An operator keeps gloves and small tools in an open niche in a cabinet's front door. We need the box that forms it and shuts it off from the electrical space behind. The door is 1.5 mm steel sheet with an opening 256 mm wide and 259 mm high, corner radius 1 mm. The niche should be at least 65 mm deep from the door's front, and 120 mm is free behind the door. It carries about 2 kg, indoors, and is painted together with the door. 30 a year are wanted.

One piece of 1.5 mm DC01 does the job: a back with four walls folded forward, laser-cut and bent with standard tools. Steel like the door's lets the front edges be welded to its rear face and both be coated together.

The inside is 257 x 260 mm, 1 mm larger each way than the opening. The door's cut edge therefore stands 0.5 mm proud all round and hides the joint. The outside is 260 x 263 mm.

The walls are 75 mm high, the back sheet included. With the door's 1.5 mm in front, that leaves 75 mm of clear depth, 10 more than asked, and 45 mm stays free behind. Neighbouring walls meet with a 0.2 mm gap, and each back corner has a bend relief of about 3 mm. For a 2 kg load the corners need no welds. But seen from the front, an open relief leaves a hole 1.5 mm square, through which a wire end can get into the electrical space. So all four 3 mm reliefs are filled with a spot of weld before the box is coated. The program shows these spots as 3 mm cubes; the flat blank is cut with its reliefs open.

CAD program (FreeCAD, mm):

```python
"""Right recess."""

import math

import FreeCAD as App
import Part
from FreeCAD import Vector

SHEET = 1.5
RECESS_W, RECESS_D = 257, 75
RECESSES = ((-324.5, 325, 276), (157, 316, 260))  # x, z, height


def block(x0, x1, y0, y1, z0, z1):
    return Part.makeBox(x1 - x0, y1 - y0, z1 - z0, Vector(x0, y0, z0))


def bend(x, t, length):
    """A quarter bend along y, from the sheet at x up to the flange; inner radius t."""
    y = -length / 2
    c = math.sqrt(0.5)
    start, end = Vector(x, y, 0), Vector(x + 2 * t, y, 2 * t)
    inner_end, inner_start = Vector(x + t, y, 2 * t), Vector(x, y, t)
    outer = Part.Arc(start, Vector(x + 2 * t * c, y, 2 * t - 2 * t * c), end)
    inner = Part.Arc(inner_end, Vector(x + t * c, y, 2 * t - t * c), inner_start)
    profile = Part.Wire([
        outer.toShape(),
        Part.LineSegment(end, inner_end).toShape(),
        inner.toShape(),
        Part.LineSegment(inner_start, start).toShape(),
    ])
    return Part.Face(profile).extrude(Vector(0, length, 0))


def folded(plane, length, width, t, flanges):
    """A sheet on the plane with flanges of these outside heights at -x, +x, -y and +y; inner radius t."""
    sheet = block(2 * t - length / 2, length / 2 - 2 * t, 2 * t - width / 2, width / 2 - 2 * t, 0, t)
    parts = []
    for height, angle, half, span, gap in zip(
        flanges,
        (180, 0, -90, 90),
        (length / 2,) * 2 + (width / 2,) * 2,
        (width,) * 2 + (length,) * 2,
        (t + 0.2,) * 2 + (0,) * 2,
    ):
        wall = block(half - t, half, gap - span / 2, span / 2 - gap, 2 * t, height)
        flange = bend(half - 2 * t, t, span - 4 * t).fuse(wall)
        flange.rotate(Vector(0, 0, 0), Vector(0, 0, 1), angle)
        parts.append(flange)
    return sheet.multiFuse(parts).removeSplitter().transformed(plane.toMatrix())


height = RECESSES[1][2]

# x along X, y along Z, normal -Y
plane = App.Placement(Vector(0, 0, 0), App.Rotation(Vector(1, 0, 0), 90))
box = folded(plane, RECESS_W + 2 * SHEET, height + 2 * SHEET, SHEET, (RECESS_D,) * 4)

# spots of weld, which fill the bend reliefs after folding
welds = [
    block(x - SHEET, x + SHEET, -2 * SHEET, 0, z - SHEET, z + SHEET)
    for x in (-RECESS_W / 2, RECESS_W / 2)
    for z in (-height / 2, height / 2)
]

result = box.multiFuse(welds).removeSplitter()
Part.show(result)
```
